- Joins two neighbouring AAA cells in series at one end of a moulded cell bay; two per product, 200,000 a year.
- Datum: middle of the edge that meets the underside of the bay's roof; x across, y up, z away from the cells, mm.
- Cell axes at x ±5.4, y −5.5. One cell shows its plus pole, at least 0.8 high. The other shows its flat minus end, reached by a soldered coil spring of 3.2 inside diameter and 3.4 N.
- Lips 1.15 thick end at z 0 and cover the plate beyond x −9.2 and x 9.0. Side walls stand at x ±10.25. The end wall leans in by its draft, from z 0.57 at y −8.8 to z 0.49 at the roof.
- The roof is 1.3 thick. A slot 3.6 wide, z −0.5 to 0.5, passes through it at x 0; the roof goes on beyond the wall.
- A cell put in backwards must not make contact at the plus place.
- 0.15 A running, 0.27 A under load, 0.75 A for moments. It must stay in when the toy is dropped.

The coil spring supplies the contact force, so the plate itself need not be springy. Mild steel strip 0.4 mm thick is enough, nickel plated so that it conducts, resists rust and takes solder. At this volume it is blanked and embossed in a press.

The plate is 20.1 mm wide and 8.8 mm high, and slides up behind the lips. Each cell gets a dimple 0.6 mm high and 1.8 mm across on top. At one place the dimple meets the plus pole, at the other it centres the spring. Its top lies 0.55 mm behind the face of the 1.15 mm lips, and 0.69 mm once the cells press the plate back against the end wall. A plus pole 0.8 mm high still reaches it, while the flat end of a reversed cell stops on the lips.

A tag 3.2 mm wide passes through the roof and is bent outward by 90° after fitting. It then lies flat over the roof and locks the plate in without a screw or glue.

CAD program (CadQuery, mm):

```python
"""Bridge contact. Joins two cells in series; its tag is bent flat over the bay's roof and locks it in"""

from math import radians
import cadquery as cq

ROOF_Z = (17.6, 18.9)
CELL_PITCH = 10.8
CELL_Z = 12.1
CONTACT_T = 0.4
CONTACT_Z = (8.8, ROOF_Z[0])
CONTACT_W = 9.3
DIMPLE_D = 1.8
DIMPLE_H = 0.6
CONTACT_CORNER, TAG_W, FOLD_AT, FOLD_R = 0.3, 3.2, 1.05, 0.4
LOCK_TAG_L = 3.5
LOCK_TAG_FOLD = 90


def contact_outline(cells, tag_l):
    """Corners of a flat contact for that many cells; y = 0 is the edge that meets the bay's roof."""
    half, drop = (CONTACT_W + (cells - 1) * CELL_PITCH) / 2, CONTACT_Z[0] - CONTACT_Z[1]
    right = [(half, drop), (half, -1), (half - 0.5, 0), (TAG_W / 2, 0), (TAG_W / 2, tag_l)]
    return right + [(-x, y) for x, y in right[::-1]]


def dimple_places(cells):
    return [((k - (cells - 1) / 2) * CELL_PITCH, CELL_Z - CONTACT_Z[1]) for k in range(cells)]


def dimple(at, z):
    """A 45 degree cone that narrows downward from z to the dimple's floor."""
    end_r = DIMPLE_D / 2
    return (
        cq.Workplane("XZ")
        .polyline([(0, z), (end_r + DIMPLE_H, z), (end_r, z - DIMPLE_H), (0, z - DIMPLE_H)])
        .close()
        .revolve(360, (0, 0), (0, 1))
        .translate((*at, 0))
    )


cells = 2

# Flat plate, up to where the tag starts to bend
plate = (
    cq.Workplane("XY")
    .polyline(contact_outline(cells, FOLD_AT))
    .close()
    .extrude(CONTACT_T)
    .edges("|Z")
    .edges("not >Y")
    .fillet(CONTACT_CORNER)
)
for at in dimple_places(cells):
    plate = plate.union(dimple(at, 0)).cut(dimple(at, CONTACT_T))

# Bend of the tag
mid_r = FOLD_R + CONTACT_T / 2
bend = (
    cq.Workplane("XZ", origin=(0, FOLD_AT, CONTACT_T / 2))
    .rect(TAG_W, CONTACT_T)
    .revolve(LOCK_TAG_FOLD, (0, mid_r), (1, mid_r))
)

# Upright end of the tag; the bend takes its length along the middle of the sheet
end_l = LOCK_TAG_L - FOLD_AT - radians(LOCK_TAG_FOLD) * mid_r
end = (
    cq.Workplane("XZ", origin=(0, FOLD_AT + FOLD_R + CONTACT_T, CONTACT_T + FOLD_R))
    .polyline([
        (TAG_W / 2, 0),
        (TAG_W / 2, end_l - 0.5),
        (TAG_W / 2 - 0.5, end_l),
        (-TAG_W / 2 + 0.5, end_l),
        (-TAG_W / 2, end_l - 0.5),
        (-TAG_W / 2, 0),
    ])
    .close()
    .extrude(CONTACT_T)
    .edges("|Y")
    .edges("not <Z")
    .fillet(CONTACT_CORNER)
)

result = plate.union(bend).union(end)
```
